In a body-powered hand, a cord from the wrist ends on a small sliding anchor. A screw draws that anchor along to set the cord's length. 100 are needed a year.

Measured from the screw's axis:
- The anchor slides in a straight nylon slot, 5.5 mm high, that reaches 2.75 mm to one side and 7.75 mm to the other. It must not turn in it.
- The screw is an M3 x 30 with a locking patch. In the middle setting 13 mm of it lie beyond the anchor's front face, and the setting moves 5 mm either way.
- The cord is 1.5 mm polyethylene braid, parallel to the screw and 5.4 mm to the wide side. It comes from the front and ends in a stopper knot behind.
- Pull: up to 150 N.
- Sweat reaches it.

The slot is flat, so flat bar fits it with little work: 10 x 5 mm aluminium, sawn to 14 mm, drilled and tapped in a jig, then anodised against sweat. It has 0.25 mm of play all round.

The cord pulls 5.4 mm beside the screw, which tries to tip the pin with 150 x 5.4 = 810 N mm. Over 14 mm of length the play allows only about 2 degrees of tilt.

The hole is M3 thread through all 14 mm. With the screw let out 5 mm, 8 mm of it are still in the pin, and to carry the pull a thread of 8 mm from the front would do. The locking patch needs more: it usually covers only the last 5 mm or so of a screw, and the tip lies 13 mm deep in the middle setting and 18 mm when drawn in, 5 and 10 mm past the end of such a short thread. There the patch would no longer keep the screw from shaking round.

Even in the full thread, only 1 mm of a usual patch still holds when the screw is drawn in. So whoever specifies the screw is asked to order it with the patch 4 to 8 mm from the tip. The patch then lies 0 to 4 mm deep with the screw let out, 5 to 9 mm in the middle setting and 10 to 14 mm when drawn in: in the thread at every setting.

The cord's eye is 2 mm, countersunk to 2.8 mm at both ends so that no edge cuts the braid.

The model, in build123d:

```python
"""Tension pin."""

from build123d import *

CORD_BESIDE = 5.4
TENSION_W = 10
TENSION_T = 5
TENSION_L = 14
TENSION_EYE_D, TENSION_EYE_MOUTH = 2, 2.8
M3_D = 3
LEAD_IN = 0.3
SUB = Mode.SUBTRACT


def rod(start, end, d):
    way = Vector(end) - Vector(start)
    return Solid.make_cylinder(d / 2, way.length, Plane(start, z_dir=way))


length = TENSION_L

with BuildPart() as pin:
    with BuildSketch(Plane.YZ):
        with Locations(((TENSION_W - TENSION_T) / 2, 0)):
            RectangleRounded(TENSION_W, TENSION_T, 0.5)
    extrude(amount=length)
    chamfer(pin.faces().filter_by(Axis.X).edges(), LEAD_IN)
    with Locations(Pos(0, CORD_BESIDE, 0) * Rot(0, -90, 0), Pos(length, CORD_BESIDE, 0) * Rot(0, 90, 0)):
        CounterSinkHole(TENSION_EYE_D / 2, TENSION_EYE_MOUTH / 2, length / 2, counter_sink_angle=90)
    # M3 thread right through, so that the screw's locking patch stays in it at every setting
    add(rod((0, 0, 0), (length, 0, 0), M3_D), mode=SUB)

result = pin.part
```
